This 1/4-20 screw holds a camera and its head, up to 10 kg together, on a slider's carriage and must never get lost. It enters the 15 mm thick plate from below, through a 13 mm counterbore that is 8 mm deep. Next comes a lip 2.5 mm thick, tapped 1/4-20, then a clear 6.8 mm hole to the top. In use the thread stands 4.5 mm above the plate and clamps with about 1 kN; when idle, the screw may drop but must not hang out below. A flat driver reaches it from underneath. 300 are needed yearly.

The tapped lip can keep the screw captive if the thread passes through it once and then runs free. So below the head I put a plain neck of 4.6 mm diameter, thinner than the thread's core, and 5.5 mm long. With the lip taking 2.5 mm, the screw turns freely and drops 3 mm when idle.

The head is 12 mm across and 4 mm high. Clamped, it sits 4 mm inside the plate's underside; dropped, it is still 1 mm inside. The shank is 15 − 8 + 4.5 = 11.5 mm long, which gives the required 4.5 mm above the plate and leaves 6 mm of thread.

The neck is the weakest section: 1 kN on 16.6 mm² is 60 MPa, easy for stainless 303, which also stands frequent use without plating. A slot 1.6 mm wide and 1.5 mm deep crosses the whole head. The screw is turned and threaded from bar, then slotted.

The model, in FreeCAD:

```python
"""Small camera screw, drawn head up, so upside down from how it sits in the plate; z = 0 is where the head meets the lip."""

import FreeCAD as App
import Part
from FreeCAD import Vector

UNC_SMALL = (6.35, 1.27)
PLATE_T = 15
SCREW_HEAD, SCREW_HEAD_H, SCREW_PROUD, SCREW_NECK, SCREW_NECK_L, SLOT_W, SLOT_DEPTH = 12, 4, 4.5, 4.6, 5.5, 1.6, 1.5
SCREW_SEAT = 8
SCREW_L = PLATE_T - SCREW_SEAT + SCREW_PROUD


def section(corners):
    """Half of a round piece, as (radius, z) corners."""
    points = [Vector(r, 0, z) for r, z in corners]
    return Part.Face(Part.makePolygon(points + points[:1]))


def slab(size_x, size_y, z0, z1, at=(0, 0)):
    return Part.makeBox(size_x, size_y, abs(z1 - z0), Vector(at[0] - size_x / 2, at[1] - size_y / 2, min(z0, z1)))


SCREW_TIP = (UNC_SMALL[0] - SCREW_NECK) / 2

thread, neck, head = UNC_SMALL[0] / 2, SCREW_NECK / 2, SCREW_HEAD / 2
screw = section([(0, -SCREW_L), (neck, -SCREW_L), (thread, SCREW_TIP - SCREW_L), (thread, -SCREW_NECK_L), (neck, -SCREW_NECK_L), (neck, 0), (head, 0),
                 (head, SCREW_HEAD_H), (0, SCREW_HEAD_H)]).revolve(Vector(0, 0, 0), Vector(0, 0, 1), 360)
screw = screw.cut(slab(SCREW_HEAD + 2, SLOT_W, SCREW_HEAD_H - SLOT_DEPTH, SCREW_HEAD_H))

result = screw
Part.show(result)
```
